Cover for the battery pocket under a robotic mower, opened from below by the owner with a screwdriver. Positions are from the pocket's centre, heights from the tub's flat underside.

- Pocket mouth 59.1 × 94.1 mm, corners of about 6 mm radius.
- Four holes of 3.1 mm for thread-forming screws, at ±18.5 mm across and ±60 mm along.
- A ring of foam, 3 mm thick free and 6 mm wide, lies round the mouth out to 71.6 × 106.6 mm. It must be squeezed to 2.1 mm everywhere and pushes back with roughly 100 N in all.
- The battery, 57 × 92 mm and 400 g, ends 4 mm inside the mouth. Two foam pads, 47 × 12 × 8 mm, press on it 36 mm either side of the centre.
- The cover may hang at most 15 mm below the tub.
- Wet grass, knocks from sticks; 30,000 a year.

The seal decides this part. The foam pushes along 120 mm between screws, and a cover that bows there would leak. I mould it in PA6-GF30 for stiffness, as a 3 mm plate with a rim and two lengthwise ribs, 7 mm deep. They carry the foam's push from screw to screw. The whole hangs 12.1 mm below the tub, inside the limit.

Four bosses, 2.1 mm high, stand round the screw holes. They land on the tub and set the squeeze, however hard the owner tightens.

A lip, 4 mm high, reaches 1.9 mm into the mouth with about 0.7 mm of play. It centres the cover and the gasket, and keeps the cover from sliding while the screws are started.

Two recesses, 0.6 mm deep, place the foam pads. From there the pads reach 1.3 mm past the battery's underside, so they hold it without rattle. Inside corners at the rim, the ribs and the lip have radii of 0.8 to 1.2 mm. Those at the feet of the bosses and round the floors of the recesses are sharp. The foam's push loads them little, but a knock from a stick can start a crack there in glass-filled nylon, so they must get radii of 0.5 mm.

The part in CadQuery (millimetres):

```python
"""Hatch. Its rim and ribs carry the gasket's squeeze from screw to screw.

Drawn in its place on the mower: the pocket's centre is at x = -53.5, y = 0,
its length runs along y, and the tub's flat underside is at z = 60.
"""

import math
import cadquery as cq

DRAFT = 1.0
SMALL_CORNER_R = 1.2
ROOT_R = 0.8
WALL = 2.5  # the rim
CASE = 3.0  # the plate
BOSS_D = 9.0
CLEAR_D = 4.5
BAY_Z = 60
PACK_W = 57
PACK_L = 92
PACK_PLAY = 0.3
POCKET_X = -53.5
HATCH_SCREWS_HALF = [(-72, 60), (-35, 60)]
HATCH_LAP = 7
HATCH_RIB_H = 7
HATCH_RIB_X = 10
HATCH_FOAM_SET = 2.1
PAD_W = 12
PAD_Y = 36
PAD_RECESS = 0.6
HATCH_Z = BAY_Z - HATCH_FOAM_SET


def lean(height, draft=DRAFT):
    return abs(height) * math.tan(math.radians(draft))


def outline(w, h, r, inset=0.0):
    """A rectangle with rounded corners, set in by inset."""
    return cq.Sketch().rect(w - 2 * inset, h - 2 * inset).vertices().fillet(r - inset)


def tapered(w, h, r, z0, z1, inset=0.0, draft=DRAFT):
    """An outline about the pocket's centre at z0, drawn to z1 with draft."""
    start = outline(w, h, r, inset)
    end = outline(w, h, r, inset + lean(z1 - z0, draft))
    return (
        cq.Workplane(origin=(POCKET_X, 0, z0))
        .placeSketch(start, end.moved(cq.Location((0, 0, z1 - z0))))
        .loft(ruled=True)
    )


def rib(x, length, root, tip, thick=1.6, draft=0.6):
    """A rib along y, thick at its tip."""
    wider = 2 * lean(root - tip, draft)
    return (
        cq.Workplane(origin=(x, 0, tip))
        .rect(thick, length)
        .workplane(offset=root - tip)
        .rect(thick + wider, length + wider)
        .loft(ruled=True)
    )


HATCH_SCREWS = [(x, side * y) for x, y in HATCH_SCREWS_HALF for side in (1, -1)]

# The battery's pocket, where it is narrowest
pocket = (PACK_W + 2 * PACK_PLAY, PACK_L + 2 * PACK_PLAY, 5.5)

width = pocket[0] + 2 * HATCH_LAP
y, face = HATCH_SCREWS_HALF[0][1] + HATCH_LAP + 0.5, HATCH_Z - CASE
tip = face - HATCH_RIB_H

# Plate, rim and ribs
hatch = tapered(width, 2 * y, 10, HATCH_Z, tip)
hatch = hatch.cut(tapered(width, 2 * y, 10, face, tip, WALL, -DRAFT))
for x in (-HATCH_RIB_X, HATCH_RIB_X):
    hatch = hatch.union(rib(POCKET_X + x, 2 * (y - 1), face + 1, tip, 2))

# Inside corners: around the floor, and where the ribs meet the rim
floor_edges = cq.selectors.BoxSelector(
    (POCKET_X - width / 2, -y, face - 0.1), (POCKET_X + width / 2, y, face + 0.1)
)
rib_ends = cq.selectors.BoxSelector(
    (POCKET_X - HATCH_RIB_X - 2, -y, tip + 1), (POCKET_X + HATCH_RIB_X + 2, y, face - 1)
)
hatch = hatch.edges(floor_edges + rib_ends).fillet(SMALL_CORNER_R)

# Lip that enters the pocket
lip = tapered(*pocket, HATCH_Z, HATCH_Z + 4, -0.2, 5).cut(
    tapered(*pocket, HATCH_Z, HATCH_Z + 4, 2, -2)
)
lip_root = cq.selectors.BoxSelector(
    (POCKET_X - pocket[0] / 2 - 1, -pocket[1] / 2 - 1, HATCH_Z - 0.1),
    (POCKET_X + pocket[0] / 2 + 1, pocket[1] / 2 + 1, HATCH_Z + 0.1),
)
hatch = hatch.union(lip).edges(lip_root).fillet(ROOT_R)

# Screw bosses
bosses = (
    cq.Workplane(origin=(0, 0, HATCH_Z))
    .pushPoints(HATCH_SCREWS)
    .circle((BOSS_D - 1) / 2 + lean(HATCH_FOAM_SET))
    .extrude(HATCH_FOAM_SET, taper=DRAFT)
)
hatch = hatch.union(bosses)

# Recesses for the pads
pads = (
    cq.Workplane(origin=(POCKET_X, 0, HATCH_Z))
    .pushPoints([(0, PAD_Y), (0, -PAD_Y)])
    .placeSketch(outline(PACK_W - 10, PAD_W, 3, -0.5))
    .extrude(-PAD_RECESS)
)
hatch = hatch.cut(pads)

# Screw holes
holes = (
    cq.Workplane(origin=(0, 0, face))
    .pushPoints(HATCH_SCREWS)
    .circle(CLEAR_D / 2)
    .extrude(BAY_Z - face)
)
hatch = hatch.cut(holes)

result = hatch
```
